This is the structural floor of a serving robot's glass cabin; 1,000 a year. From its centre, x is right and y rearward, in mm.

Above it stand four posts, each on two M6 screws from below at (±217, ±197.5) and (±217, ±235), and a rear mullion on M4 at (0, 228). Below are four M8 columns at (±165, ±113) and four M4 standoffs at (±150, ±185), both screwed from above. A loose food tray lies flat on top. Door bushes of 10 mm outside diameter sit at (±176, -228), M4 stops at (±20, -217) and through-bolted M6 stops at (±158.6, -209.8). Cables of 7 mm, plugs fitted, enter posts at (±216.5, 216). A shell with a 454 x 488 opening surrounds it, sealed.

It carries 20 kg in the tray and, through the posts, another 40 kg: two shelves with 10 kg on each, and about 20 kg of cabin. A push on the cabin puts 12 N m and 60 N into each post. Food gets spilt.

One flat plate can take all these points, and keeps posts and door bushes true to each other. I use 5052-H32, which resists food and cleaning water, powder coated.

It is 450 x 484 mm, leaving 2 mm round it for sealant. The screws from above must lie flush under the tray. An M8 sunk head takes about 4.5 mm of depth, so the plate is 6 mm thick.

That is ample for the push and the weight together. The 40 kg put 100 N on each post. At the column, 103 mm from the post's middle, the moment is 12 + (60 + 100) x 0.103 = 28 N m. If only an 80 mm strip carried it, less the 18 mm sunk hole, the stress would be 77 MPa, against a yield of about 190.

The cable openings are keyholes: 16 mm round, with a 12 mm mouth to the plate's edge, so a lead is laid in sideways with its plug on. The laser cuts the outline. Bush seats are reamed and screw holes drilled and sunk in one jig, which sets the doors' position.

The part in CadQuery (millimetres):

```python
"""Floor plate."""

import cadquery as cq

SIDES = (-1, 1)
CLEAR = {3: 3.4, 4: 4.5, 5: 5.5, 6: 6.6, 8: 9}  # clearance holes for metric screws
CSK = 2.24  # an ISO 10642 head is this many diameters across


def four(x, y):
    return [(sx * x, sy * y) for sx in SIDES for sy in SIDES]


COLUMNS = four(165, 113)
DOOR_BUSH = (8, 10, 5.5, 15)
CABIN_W = 460
CABIN_EDGE = 10
CABIN_D = 494
FLOOR_T = 6
INSET = 5
POST_PORTS = [(13, 12), (13, 49.5)]
POST_DUCT = (13.5, 31)
POST_SCREWS = [p for u, v in POST_PORTS for p in four(CABIN_W / 2 - u, CABIN_D / 2 - v)]
DUCT_X, DUCT_Y = CABIN_W / 2 - POST_DUCT[0], CABIN_D / 2 - POST_DUCT[1]
DUCTS, DUCT_HOLE, DUCT_MOUTH = [(s * DUCT_X, DUCT_Y) for s in SIDES], 16, 12  # keyholes in the plate's edges: a lead is laid in with its plugs on
GLAZING_Y = 228
STANDOFFS = four(150, 185)
PIVOT_X = 176
DOOR_SWING = 100
RAIL_W = 14
DOOR_STOP_D = 8
SHUT_STOP_X = 20
OPEN_STOP_D = 14
OPEN_STOP_AT = 21
DOOR = cq.Location((PIVOT_X, -GLAZING_Y, 0), (0, 0, 1), DOOR_SWING)
OPEN_STOP = (DOOR * cq.Location((OPEN_STOP_AT, (RAIL_W + OPEN_STOP_D) / 2, 0))).toTuple()[0]
DOOR_STOPS = [(s * SHUT_STOP_X, (RAIL_W + DOOR_STOP_D) / 2 - GLAZING_Y) for s in SIDES]
OPEN_STOPS = [(s * OPEN_STOP[0], OPEN_STOP[1]) for s in SIDES]


def cabin_plate(thickness):
    """The outline with its holes for posts, mullion, door bushes and stops, and keyholes at the rear posts' ducts."""
    return (
        cq.Workplane("XY")
        .box(CABIN_W - 2 * INSET, CABIN_D - 2 * INSET, thickness, centered=(True, True, False))
        .edges("|Z")
        .fillet(CABIN_EDGE - INSET)
        .faces(">Z")
        .workplane(origin=(0, 0, 0))
        .pushPoints(DUCTS)
        .hole(DUCT_HOLE)
        .pushPoints([(s * (CABIN_W / 2 - INSET), DUCT_Y) for s in SIDES])
        .rect(DUCT_HOLE, DUCT_MOUTH)
        .cutThruAll()
        .pushPoints(POST_SCREWS + OPEN_STOPS)
        .hole(CLEAR[6])
        .pushPoints([(s * PIVOT_X, -GLAZING_Y) for s in SIDES])
        .hole(DOOR_BUSH[1])
        .pushPoints([(0, GLAZING_Y)])
        .hole(CLEAR[4])
        .pushPoints(DOOR_STOPS)
        .hole(4)
    )


plate = cabin_plate(FLOOR_T)
for d, places in ((8, COLUMNS), (4, STANDOFFS)):
    plate = plate.pushPoints(places).cskHole(CLEAR[d], CSK * d, 90)

result = plate
```
